Turns a gearmotor's steady rotation into the to-and-fro swing of a ring that releases paper cups.

- Datum: the motor's axis at the mounting shelf's upper face, z up.
- Motor shaft: 6 mm with a flat 2.5 mm from its axis, ending at z = 11. The motor's boss ends at z = 0.
- Ring: its axis is 116 mm away. It must swing 30° in all, once per turn. Its lever has a radial slot for a 5 mm pin, at z = 12 to 18; nothing else may reach that height. The lever's root, at z = 4.3 to 12, ends 79 mm from the ring's axis.
- A flat inductive switch with 4 mm range lies 37.5 mm from the motor's axis and must see the crank once per turn.
- Torque: 1 N m in use, 2.5 N m if the ring jams.
- The crank is fitted from above and must come off again.
- Damp food chamber. 200 a year.

A swing of 15° to each side at 116 mm asks for a throw of 116 × sin 15° = 30 mm. That sets the distance between shaft and pin.

The crank is cut by laser from 8 mm stainless 304, which needs no coating in the damp chamber. It lies at z = 3 to 11, 1 mm under the ring's lever. The arm is 12 mm wide. Its round tip reaches 36 mm, so it passes the root of the ring's lever at 1 mm and the switch at 1.5 mm; the hub's other side stays far out of range.

A jam puts 2.5 / 0.03 = 83 N on the pin, square to the arm. Beside the hub that gives 83 × 21.5 / (8 × 12²/6) = 9 MPa in bending. Toward the ends of the swing the slot lies across the arm and also pushes or pulls the pin along it, and only friction limits that force: with a coefficient of 0.2, to 83 / 0.2 = 415 N. It acts 8 mm above the arm's middle and adds 415 × 8 / (12 × 8²/6) + 415 / (12 × 8) = 30 MPa. Stainless 304 yields at about 200 MPa, so the arm holds.

The hub is widened to 17 mm, which leaves 5.5 mm of metal for an M4 set screw on the shaft's flat. Laser edges are too rough for fits, so both holes are reamed: 6 mm for the shaft and 4.97 mm to press in the 5 mm pin.

CAD program (build123d, mm):

```python
"""Crank, from the motor's axis. Its underside is z = 0 here and lies 3 mm above the shelf."""

from build123d import *

X, Y, Z = Vector(1, 0, 0), Vector(0, 1, 0), Vector(0, 0, 1)
CUT = Mode.SUBTRACT


def at(point, way=Z, across=None):
    """A seat at point, whose z axis points along way."""
    return Location(Plane(origin=point, z_dir=way, x_dir=across))


def raised(seats, by):
    return [s * Pos(0, 0, by) for s in seats]


CRANK_R = 30


def prism(axis, sketch, start, end, mode=Mode.ADD):
    plane, way = {"x": (Plane.YZ, X), "y": (Plane.XZ, Y), "z": (Plane.XY, Z)}[axis]
    extrude(Pos(way * start) * (plane * sketch), amount=end - start, dir=way, mode=mode)


def rods(seats, d, z0, z1, mode=Mode.ADD):
    with Locations(*raised(seats, (z0 + z1) / 2)):
        Cylinder(d / 2, abs(z1 - z0), mode=mode)


def rod(d, z0, z1, seat=Location(), mode=Mode.ADD):
    rods([seat], d, z0, z1, mode)


def hole(d, z0, z1, seat=Location()):
    rods([seat], d, z0, z1, CUT)


def slots(length, width, centres, angle=0):
    with BuildSketch() as s:
        SlotOverall(length, width, rotation=angle)
    return Sketch([Pos(*c) * s.face() for c in centres])


CRANK_T, CRANK_PIN_HOLE = 8, 4.97
CRANK_SET_SCREW = at((-7.5, 0, CRANK_T / 2), -X)

with BuildPart() as p:
    prism("z", slots(CRANK_R + 14, 12, [(CRANK_R / 2 - 1, 0)]), 0, CRANK_T)
    rod(17, 0, CRANK_T)
    hole(6, 0, CRANK_T)
    hole(CRANK_PIN_HOLE, 0, CRANK_T, Pos(CRANK_R, 0, 0))
    hole(4, -7.5, 2, CRANK_SET_SCREW)

result = p.part
```
